Eight needle holders stand in a row in the half-round seats of a bar, and this part grips them from the other side. Datum: the middle of the row, at the bar's mid height, on the bar's flat face.

- Holders: plastic, 4.76 mm in diameter, at 9 mm pitch, centred on the bar's face.
- Each has a collar, 5.5 mm across and 2.5 mm long, centred 1.5 mm below mid height. It sets the needle's height.
- The bar is 12 mm high, with tapped M2 holes 27 mm to each side of the middle and 2.5 mm above mid height.
- Room along the row: 36.5 mm toward the free end, 38.2 mm toward the arm.
- A lid may push one needle up with 10 N. A knock may push each tip sideways with 5.5 N, 77.5 mm below the datum.
- Reagent splashes; 200 a year.

To hold all eight holders, the clamp must bear on them and not on the bar. Its face therefore stays 0.3 mm off the bar, and the screws' force goes into the holders' full diameter.

It is a strip 74.4 mm long, 12 mm high and 5.7 mm thick, with eight part-round seats. A sideways knock puts 5.5 x 77.5 = 426 N mm into a holder, which bears on the bar's seat at one edge and on the clamp's seat at the other. A knock toward the clamp is the worse one, since it pries on the screws about the bar's top edge, 3.5 mm above them. Eight tips then ask 8 x 5.5 x (77.5 + 6) / 3.5 = 1050 N, or 525 N of each screw. An M2 screw of A2-70 yields at 2.07 x 450 = 930 N, and 0.25 N m tightens it to about 0.25 / (0.2 x 0.002) = 625 N. That holds at first, with little to spare, so the screws need this torque. But their force passes through the plastic holders, which creep, so in time it can sink below 525 N. Such a knock then opens the seats slightly for a moment. The screws still do not yield, at 525 of 930 N, and the collars keep the holders in place.

One groove, 2.7 mm wide, runs along the row for the collars. It takes the 10 N from below, so the needle's height does not depend on friction. The two M2 screws pass between holders and above this groove. Their heads sink 2.2 mm deep, which stays clear of the seats.

Aluminium, milled in two set-ups and anodised, suits the splashes.

The model, in OpenSCAD:

```openscad
/*
Needle clamp.

The row runs along y, with the bar's free end toward -y, and z is up. The datum lies at (0, ROW_Y, 0).
*/

$fn = 96;
eps = 0.01;

CLEAR_M2 = 2.4;
ROW_Y = -58;  // middle of the needle row
WELL_PITCH = 9;
BAR_S = 12;
BAR_TIP = -98.5;
BAR_ROOT = -20;
BAR_NOSE = 4;
BAR_SCREWS = [ROW_Y - 3 * WELL_PITCH, ROW_Y + 3 * WELL_PITCH];
BAR_SCREW_Z = 2.5;
BAR_GAP = 0.3;
NEEDLES = [for (k = [0:7]) ROW_Y + (k - 3.5) * WELL_PITCH];
HOLDER_D = 4.76;
// a holder is clamped on its full diameter; its collar, inside the bar, sets the needle's height
COLLAR_D = 5.5;
COLLAR_L = 2.5;
COLLAR_Z = -1.5;
COLLAR_GROOVE = [NEEDLES[7] - NEEDLES[0] + COLLAR_D, COLLAR_L + 0.2, COLLAR_D / 2 + 0.15];  // straight length, width, depth from the needles' plane

CLAMP_SINK = [4.2, 2.2];  // diameter, depth

h = BAR_S / 2;
nose = BAR_TIP + BAR_NOSE + 0.1;

// Runs along the needle row, half in the bar and half in its clamp.
module collar_groove() {
    length = COLLAR_GROOVE[0];
    width = COLLAR_GROOVE[1];
    deep = COLLAR_GROOVE[2];
    translate([0, ROW_Y, COLLAR_Z])
        rotate([90, 0, 90])
            linear_extrude(height = 2 * deep, center = true)
                hull()
                    for (side = [-1, 1])
                        translate([side * length / 2, 0])
                            circle(d = width);
}

// Counterbored hole down along -z from the origin.
module screw_hole() {
    translate([0, 0, -BAR_S])
        cylinder(d = CLEAR_M2, h = BAR_S + eps);
    translate([0, 0, -CLAMP_SINK[1]])
        cylinder(d = CLAMP_SINK[0], h = CLAMP_SINK[1] + eps);
}

module clamp() {
    difference() {
        translate([BAR_GAP, nose, -h])
            cube([h - BAR_GAP, BAR_ROOT - nose, BAR_S]);

        for (y = NEEDLES)
            translate([0, y, 0])
                cylinder(d = HOLDER_D, h = BAR_S + 2 * eps, center = true);

        collar_groove();

        for (y = BAR_SCREWS)
            translate([h, y, BAR_SCREW_Z])
                rotate([0, 90, 0])
                    screw_hole();
    }
}

clamp();
```
